A small contest robot drives each wheel through a large spur gear on the wheel's cross axle.

- 40 teeth, module 1, pressure angle 20°.
- Meshes with an 8-tooth pinion (tip diameter 10) at 24 mm between axes, or a 24-tooth gear at 32 mm; some gears mesh with both.
- Cross axle: 4.7 mm across, ribs 1.84. The gear must turn with it.
- Room along the axle: 8 mm, between a rail and a bush.
- Torque up to 0.30 N m with the motor stalled; slow running, indoors.
- Pupils reuse the gear in other builds, so it should also take 4.9 mm pins and cross axles off-centre, on the 8 mm grid and its half steps.
- Light: the robot is close to its weight limit.
- 4 a year.

Four gears a year can't pay for a mould, so I print them in tough resin. They lie flat, so each layer draws the whole tooth outline.

At stall the tooth force is 0.30 / 0.020 = 15 N. On a 3.7 mm face that is 15 / (3.7 x 1 x 0.39) = 10 MPa at the root, so the face needn't fill the 8 mm. The hub does: 9 mm across and 7.8 long, it keeps the gear square on its axle.

The root diameter is 37.7, which leaves the pinion's tips 0.15 mm. Backlash of 0.24 allows for play in plain bearings.

Inside a rim bored to 33.6, the web is a lattice of 1.4 mm ribs. It ties together twelve pin holes and four cross holes, each in a 6.9 mm ring. The rings are 0.9 mm lower than the hub on each side, which leaves room for a pin's collar and barbs.

CAD program (CadQuery, mm):

```python
"""Gear 40. An open lattice: twelve pin holes and four cross holes in rings, tied to the toothed rim by ribs along the grid and the diagonals."""

from math import acos, cos, degrees, radians, sin, sqrt, tan
import cadquery as cq

PITCH = 8.0
PLAY = 0.1  # off every outer face
HOLE_D = 4.9
CBORE_D, CBORE_H, LEAD_IN = 6.1, 0.9, 0.2  # for the collar and the barbs of a stock pin
WIDE = PITCH - 2 * PLAY  # one module
AXLE_D, AXLE_RIB = 4.7, 1.84
CROSS_GRIP, CROSS_TAPER = 0.08, 0.5  # a cross hole is this much under its axle at its waist, and opens toward both mouths by so many degrees
MODULE, PRESSURE_ANGLE, BACKLASH = 1.0, 20, 0.24
ADDENDUM, DEDENDUM, FACE = 0.8, 1.15, 3.7
GEAR_HUB_D = 9.0
WHEEL_GEAR = 40
GEAR_RING_D, GEAR_RIM_BORE, GEAR_RIB = 6.9, 33.6, 1.4  # the rings round a gear's holes, and the rim and ribs of the large gear's lattice


def polar(length, angle):
    return (length * cos(radians(angle)), length * sin(radians(angle)))


def cross(workplane, span, rib):
    s, r = span / 2, rib / 2
    e = sqrt(s**2 - r**2)
    return (
        workplane.moveTo(e, -r)
        .threePointArc((s, 0), (e, r))
        .lineTo(r, r)
        .lineTo(r, e)
        .threePointArc((0, s), (-r, e))
        .lineTo(-r, r)
        .lineTo(-e, r)
        .threePointArc((-s, 0), (-e, -r))
        .lineTo(-r, -r)
        .lineTo(-r, -e)
        .threePointArc((0, -s), (r, -e))
        .lineTo(r, -r)
        .close()
    )


def cross_socket(depth):
    """One end of a cross hole: tight at z = 0, opening to its mouth at z = depth."""
    ease = 2 * depth * tan(radians(CROSS_TAPER)) - CROSS_GRIP
    waist = cross(cq.Workplane("XY"), AXLE_D - CROSS_GRIP, AXLE_RIB - CROSS_GRIP)
    return cross(waist.workplane(offset=depth), AXLE_D + ease, AXLE_RIB + ease).loft(ruled=True)


def cross_hole():
    socket = cross_socket(PITCH / 2)
    return socket.union(socket.mirror("XY"))


def hole_mouth():
    """(radius, depth) from a face into a pin hole: a counterbore and a lead-in."""
    return [(0, -PLAY), (CBORE_D / 2, -PLAY), (CBORE_D / 2, CBORE_H), (HOLE_D / 2 + LEAD_IN / 2, CBORE_H), (HOLE_D / 2, CBORE_H + LEAD_IN)]


def pin_hole(length=WIDE):
    """A pin hole along z, with a counterbore at each end."""
    half = [(r, length / 2 - depth) for r, depth in hole_mouth()]
    points = [(r, -z) for r, z in half] + half[::-1]
    return cq.Workplane("XZ").polyline(points).close().revolve(360, (0, 0, 0), (0, 1, 0))


def gear_outline(teeth):
    """Involute teeth, one of them on +x."""
    pitch_r = MODULE * teeth / 2
    base, tip, root = pitch_r * cos(radians(PRESSURE_ANGLE)), pitch_r + ADDENDUM, pitch_r - DEDENDUM
    middle = (root + tip) / 2

    def half(r):
        involute = lambda a: degrees(tan(a) - a)
        return 90 / teeth - degrees(BACKLASH / 4 / pitch_r) + involute(radians(PRESSURE_ANGLE)) - involute(acos(base / r))

    outline = cq.Workplane("XY").moveTo(*polar(root, -half(root)))
    for k in range(teeth):
        a = 360 * k / teeth
        if k:
            outline = outline.lineTo(*polar(root, a - half(root)))
        outline = (
            outline.threePointArc(polar(middle, a - half(middle)), polar(tip, a - half(tip)))
            .lineTo(*polar(tip, a + half(tip)))
            .threePointArc(polar(middle, a + half(middle)), polar(root, a + half(root)))
        )
    return outline.close()


def gear(web, holes, cross_holes):
    """A toothed web with a ring round each hole. The rings are lower than the hub, for a pin's collar and barbs."""
    rings = cq.Workplane("XY").pushPoints(holes + cross_holes).cylinder(WIDE - 2 * CBORE_H, GEAR_RING_D / 2)
    hub = cq.Workplane("XY").cylinder(WIDE, GEAR_HUB_D / 2)
    piece = web.union(rings).union(hub)
    socket, bore = cross_hole(), pin_hole()
    for x, y in [(0, 0)] + cross_holes:
        piece = piece.cut(socket.translate((x, y, 0)))
    for x, y in holes:
        piece = piece.cut(bore.translate((x, y, 0)))
    return piece


GEAR_HOLES = [(x * PITCH / 2, y * PITCH / 2) for x in (-1, 1) for y in (-1, 1)]
OUTER_HOLES = [(x * i, y * j) for x, y in GEAR_HOLES for i, j in ((3, 1), (1, 3))]
CROSS_HOLES = [(PITCH, 0), (0, PITCH), (-PITCH, 0), (0, -PITCH)]

span = GEAR_RIM_BORE + GEAR_RIB
web = gear_outline(WHEEL_GEAR).extrude(FACE / 2, both=True)
web = web.cut(cq.Workplane("XY").cylinder(2 * FACE, GEAR_RIM_BORE / 2))
for angle in (0, 90):
    ribs = cq.Workplane("XY").rarray(PITCH, 1, 2, 1).box(GEAR_RIB, span - GEAR_RIB / 2, FACE)
    web = web.union(ribs.rotate((0, 0, 0), (0, 0, 1), angle))
for angle in (45, -45):
    web = web.union(cq.Workplane("XY").box(span, GEAR_RIB, FACE).rotate((0, 0, 0), (0, 0, 1), angle))

result = gear(web, GEAR_HOLES + OUTER_HOLES, CROSS_HOLES)
```
